- Keeps welding current out of a gun's frame. It lies between a brass electrode holder and an aluminium face.
- The holder's flange is 76 mm wide and 120 high. Four M10 screws pass it, at ±26 across and ±48 up from the middle.
- Each screw is tightened to 20 kN and has its own insulation in the holder.
- The electrode pushes with 5.9 kN, 307 mm in front of this joint, along its height.
- The voltage is low, but the joint must not settle, or the electrodes lose their line.
- Cooling water may drip on it; the holder is water-cooled.
- A gun needs two, so 1,000 are made a year.

The voltage hardly matters; pressure does. The screws press with 80 kN on 8,700 mm², or 9 MPa. The electrode adds 5,900 × 307 / 168,000 mm³ (the section less its holes) = 11 MPa at one edge and takes all the pressure off the other. So the plate sees up to 20 MPa, changing with every weld.

A soft plastic would creep under that. Phenolic laminate bears it with a wide margin, and the cooled holder keeps it from heat.

The plate is 3 mm thick: enough to part the metals, and thin enough to add little give. It covers the whole flange, 76 × 120, because a smaller one would raise the pressure. Four 11 mm holes pass the screws. The outline and holes are cut from sheet, with 3 mm corners and no further work.

The model, in CadQuery:

```python
"""Insulating plate."""

import cadquery as cq

CLEARANCE = {3: 3.4, 4: 4.5, 5: 5.5, 6: 6.6, 8: 9, 10: 11, 12: 13.5, 16: 17.5, 20: 22}
INSULATION = 3
HOLDER_FLANGE = (25, 76, 120)

result = (
    cq.Workplane("YZ")
    .rect(HOLDER_FLANGE[1], HOLDER_FLANGE[2])
    .extrude(-INSULATION)
    .edges("|X")
    .fillet(3)
    .faces(">X")
    .workplane(origin=(0, 0, 0))
    .rarray(2 * 26, 2 * 48, 2, 2)
    .hole(CLEARANCE[10])
)
```
